At each end of a servo rotor sits a ring that closes off the magnets and gives metal to remove when the rotor is balanced.
- Shaft seat: 34.05 mm steel. The rings must stay tight at 100 C and 3000 rpm.
- In front, a shaft shoulder 38 mm across stops the ring. Its face is 3.5 mm ahead of the core.
- Core: 63 mm across. Magnets lie on it out to 69 mm and must not slide off endways. The ring may not short their field.
- The core's rear face has five pegs, 3 mm across and 0.3 mm high, on a 46 mm circle. Its front face is flat.
- The rotor passes through a 71 mm bore in assembly.
- One design for both ends: 40,000 a year.

Steel would carry the magnets' flux round their ends, so the ring is aluminium, which is also easy to drill for balance. It is turned from 6061-T6 bar.

The bore is 33.97 mm, a grip of 0.08 mm. At 100 C aluminium outgrows the steel by 34 x 0.0000114 x 80 = 0.03 mm, so 0.05 mm is left. Warmed to 200 C, the front ring opens by 0.14 mm and drops on.

One recess, 0.5 mm deep and 52 mm across at its floor, lets both ends share the part. At the rear it faces the core and clears the pegs. In front it is turned outward and takes the shoulder, so the 4 mm ring just fills the 3.5 mm left for it. The outside is 68 mm, which covers most of the magnets' 3 mm and stays inside their diameter. The bore and the rim have 0.5 mm chamfers.

CAD program (OpenSCAD, mm):

```openscad
// Balance ring.

$fn = 180;

LEAD_IN = 0.5;
CORE_SEAT_D = 34;
CORE_GRIP = 0.05;
BALANCE_D = 68;
BALANCE_T = 4;
BALANCE_GRIP = 0.08;
BALANCE_RECESS_D = 52;  // clears the pegs of the last sheet
BALANCE_RECESS = 0.5;
BALANCE_BORE = CORE_SEAT_D + CORE_GRIP - BALANCE_GRIP;

module balance_ring() {
    inner = BALANCE_BORE / 2;
    outer = BALANCE_D / 2;
    recess = BALANCE_RECESS_D / 2;

    rotate_extrude()
        polygon([
            // bore and recess
            [inner, BALANCE_RECESS + LEAD_IN],
            [inner + LEAD_IN, BALANCE_RECESS],
            [recess, BALANCE_RECESS],
            [recess + BALANCE_RECESS, 0],
            // outer rim
            [outer - LEAD_IN, 0],
            [outer, LEAD_IN],
            [outer, BALANCE_T - LEAD_IN],
            [outer - LEAD_IN, BALANCE_T],
            // top of the bore
            [inner + LEAD_IN, BALANCE_T],
            [inner, BALANCE_T - LEAD_IN]
        ]);
}

balance_ring();
```
